This cover closes the front of a pallet-wrapping robot between its hood and its steering. Positions are from the kingpin's axis and the floor. It is held over a steel plate, whose top is at 268 mm, on spacers 24 mm long and 14 mm across at four M6 threads: 90 mm ahead and 95 to either side, and 30 mm behind and 268 to either side. The hood's foot hangs at 297 mm, and the side covers begin 63 mm behind. Under them a steel fork pocket, whose top is at 258 mm, begins 62 mm behind. Bearing housing, posts and springs stand up from the plate, up to 70 mm ahead and, in front of the side covers, up to 240 mm to either side. The steering's plate turns below, with its top at 212 mm; its cable sweeps up to 200 mm to either side and 245 mm high. The tiller, a tube 35 mm across, stands up in front and turns with it, 40 degrees to the right and 60 to the left; its middle is 232 mm from the kingpin's axis at a height of 216 mm, and 246 mm from it at 296 mm. Rental users kick this part. The run is 500 a year.

A shell about 700 mm wide at 500 a year suits vacuum forming: the tool is simple, and 4 mm ABS gives under a kick and springs back.

The rim is a curved skirt with a flat top at 296 mm, 1 mm under the hood. The skirt ends at 216 mm, clear of the turning plate. Its sides lean in by about 3 degrees so that the sheet leaves its form, and the upper edge slopes and is rounded, which keeps the sheet from thinning at a sharp corner.

The router then makes the openings. An arch in the front, 432 mm wide and reaching 276 mm above the floor, lets the steering, its cable and the tiller swing. The tiller sets its height: with an arch 10 mm lower, the tube would come within 1.7 mm of the rim just above it at the left lock, and would rub there once the shell is a little wide or the steering's rubber stop gives. At 276 mm the tube has over 5 mm. A large opening in the top, reaching 78 mm ahead and open at the rear, lets the housing and posts through. The rear ends are cut 61 mm behind, 2 mm short of the side covers and 1 mm short of the fork pocket. Four 6.6 mm holes take the screws.

CAD program (build123d, mm):

```python
"""Nose rim. x points to the rear and y to the right; x = 0 is the rear axle and z = 0 the floor, so the kingpin's axis is at x = -630, y = 0."""

import functools
import math
from build123d import *

BOTH = (-1, 1)  # left, right
CLEAR = {3: 3.4, 4: 4.5, 5: 5.5, 6: 6.6, 8: 9, 10: 11, 12: 13.5}  # clearance holes; a tapped hole is drawn at its thread's size
UP = (0, 0, 1)
DOWN = (0, 0, -1)
BASE = (Align.CENTER, Align.CENTER, Align.MIN)
CUT, KEEP = Mode.SUBTRACT, Mode.INTERSECT


def plan(z):
    """Sketch plane (x, y); it extrudes upward."""
    return Plane.XY.offset(z)


def facing(point, way, x_dir=None):
    """The place at a point whose z axis points that way."""
    return Plane(point, x_dir=x_dir, z_dir=way).location


def outline(corners, plane=Plane.XY):
    """A sketch through corners (u, v), or (u, v, radius) where rounded."""
    if sum(a[0] * b[1] - a[1] * b[0] for a, b in zip(corners, [*corners[1:], corners[0]])) < 0:
        corners = corners[::-1]
    with BuildSketch(plane) as sketch:
        Polygon(*[c[:2] for c in corners], align=None)
        for u, v, *radius in corners:
            if radius and radius[0] > 0:
                fillet(sketch.vertices().sort_by_distance((u, v, 0))[0], radius[0])
    return sketch.sketch


def mirrored(half, axis=1):
    """Corners of a symmetric outline from those of one half; axis is the coordinate that changes sign."""
    return [*half, *[(*c[:axis], -c[axis], *c[axis + 1:]) for c in half[::-1] if c[axis]]]


def inset(corners, distance, closed=True):
    """Corners moved to the left of their path (inward, if it runs anticlockwise), with their radii."""
    out = []
    for k, corner in enumerate(corners):
        here = Vector(corner[:2])
        before, after = here - Vector(corners[k - 1][:2]), Vector(corners[(k + 1) % len(corners)][:2]) - here
        before, after = (before if closed or k else after).normalized(), (after if closed or k < len(corners) - 1 else before).normalized()
        point = here + Vector(0, 0, 1).cross(before + after) * (distance / (1 + before.dot(after)))
        radius = corner[2] - distance * math.copysign(1, before.cross(after).Z) if corner[2:] and corner[2] else 0
        out.append((point.X, point.Y, radius))
    return out


def block(xs, ys, zs, mode=Mode.ADD):
    """Feature: a box between two values on each axis."""
    with Locations((sum(xs) / 2, sum(ys) / 2, sum(zs) / 2)):
        Box(abs(xs[1] - xs[0]), abs(ys[1] - ys[0]), abs(zs[1] - zs[0]), mode=mode)


def bosses(diameter, points, way, length, mode=Mode.ADD):
    """Feature: a cylinder from each point, that way."""
    with Locations(*[facing(point, way) for point in points]):
        Cylinder(diameter / 2, length, align=BASE, mode=mode)


def holes(diameter, points, way, depth):
    """Feature: a hole from each point, that way."""
    bosses(diameter, points, way, depth, CUT)


def blended(corners, blends, closed):
    """Control points of a line through corners: straight between them and rounded over each one's blend; None flows through."""
    count, line = len(corners), []
    for k, corner in enumerate(corners):
        if not closed and k in (0, count - 1):
            line += [corner] if k == 0 else [(line[-1] + corner) / 2, corner]
            continue
        ends = []
        for other in (k - 1, (k + 1) % count):
            way = corners[other] - corner
            share = 0.5 if blends[k] is None else min(blends[k] / way.length, 0.42)
            ends.append(corner + way * share)
        flows = blends[k] is None and blends[k - 1] is None
        line += [ends[0]] if not line else [] if flows else [(line[-1] + ends[0]) / 2, ends[0]]
        line += [corner, ends[1]]
    if closed and not (blends[0] is None and blends[-1] is None):
        line += [(line[-1] + line[0]) / 2, line[0]]
    return line


def sculpted(net, along, up, wall=0, closed=False, back=None):
    """A smooth solid over a net of corners, in rows; along and up are the blends of its columns and rows. With wall, the room inside it.
    Closed rows are rings, shut by flat faces below and above; an open net is shut by the plane back, in which its border lies."""
    rows = [blended([Vector(p) for p in row], along, closed) for row in net]
    grid = [list(row) for row in zip(*[blended(list(column), up, False) for column in zip(*rows)])]
    high, wide = len(grid) - 1, len(grid[0]) - 1
    if wall:
        cell = {(i, j): (grid[i + 1][j + 1] - grid[i][j]).cross(grid[i][j + 1] - grid[i + 1][j]).normalized() for i in range(high) for j in range(wide)}
        for i in range(high + 1):
            for j in range(wide + 1):
                near = [cell[key] for key in ((a, b % wide if closed else b) for a in (i - 1, i) for b in (j - 1, j)) if key in cell]
                way = sum(near, Vector()).normalized()
                if (i == 0) if closed else (i in (0, high) or j in (0, wide)):  # the border stays in its plane
                    square = Vector(UP) if closed else back.z_dir
                    way = (way - square * way.dot(square)).normalized()
                grid[i][j] += way * (wall * len(near) / sum(way.dot(n) for n in near))
    faces = [Face.make_bezier_surface([row[j:j + 3] for row in grid[i:i + 3]]) for i in range(0, high, 2) for j in range(0, wide, 2)]
    borders = [grid[0], grid[-1]] if closed else [grid[0] + [row[-1] for row in grid[1:]] + grid[-1][-2::-1] + [row[0] for row in grid[-2::-1]]]
    faces += [Face(Wire([Edge.make_bezier(*line[k:k + 3]) for k in range(0, len(line) - 1, 2)])) for line in borders]
    return Solid(Shell(faces))


COVER_WALL = 4  # formed ABS
RIM_TOP, RIM_SKIRT, RIM_ARCH, RIM_END = 296, 216, (216, 276), -569  # the arch's half width and the height of its top, for the swing of the steering and the tiller's tube
RIM_LINE = [(-792, 0), (-784, -84), (-756, -162), (-714, -238), (-654, -310), (-566, -352), (-480, -362), (-440, -290), (-436, 0)]
RIM_NET = [[(x, y, z) for x, y, _ in inset(mirrored(RIM_LINE), inward)] for inward, z in ((-3, 200), (1, 272), (17, RIM_TOP), (37, RIM_TOP))]
RIM_BLENDS = (None,) * 6 + (14,) * 5 + (None,) * 5, (0, 8, 8, 0)
RIM_OPENING = mirrored([(-545, -254), (-608, -246, 30), (-668, -160, 60), (-708, -70, 60)])
RIM_SCREWS = [(x, way * y) for x, y in ((-720, 95), (-600, 268)) for way in BOTH]


@functools.cache
def rim_body(wall=0):
    return sculpted(RIM_NET, *RIM_BLENDS, wall, closed=True)


with BuildPart() as rim:
    add(rim_body())
    add(rim_body(COVER_WALL), mode=CUT)
    block((-820, RIM_END), (-370, 370), (RIM_SKIRT, RIM_TOP + 1), KEEP)
    block((-820, -680), (-RIM_ARCH[0], RIM_ARCH[0]), (RIM_SKIRT - 1, RIM_ARCH[1]), CUT)
    extrude(outline(RIM_OPENING, plan(RIM_TOP - 10)), amount=20, mode=CUT)
    holes(CLEAR[6], [(*p, RIM_TOP) for p in RIM_SCREWS], DOWN, COVER_WALL)

result = rim.part
```
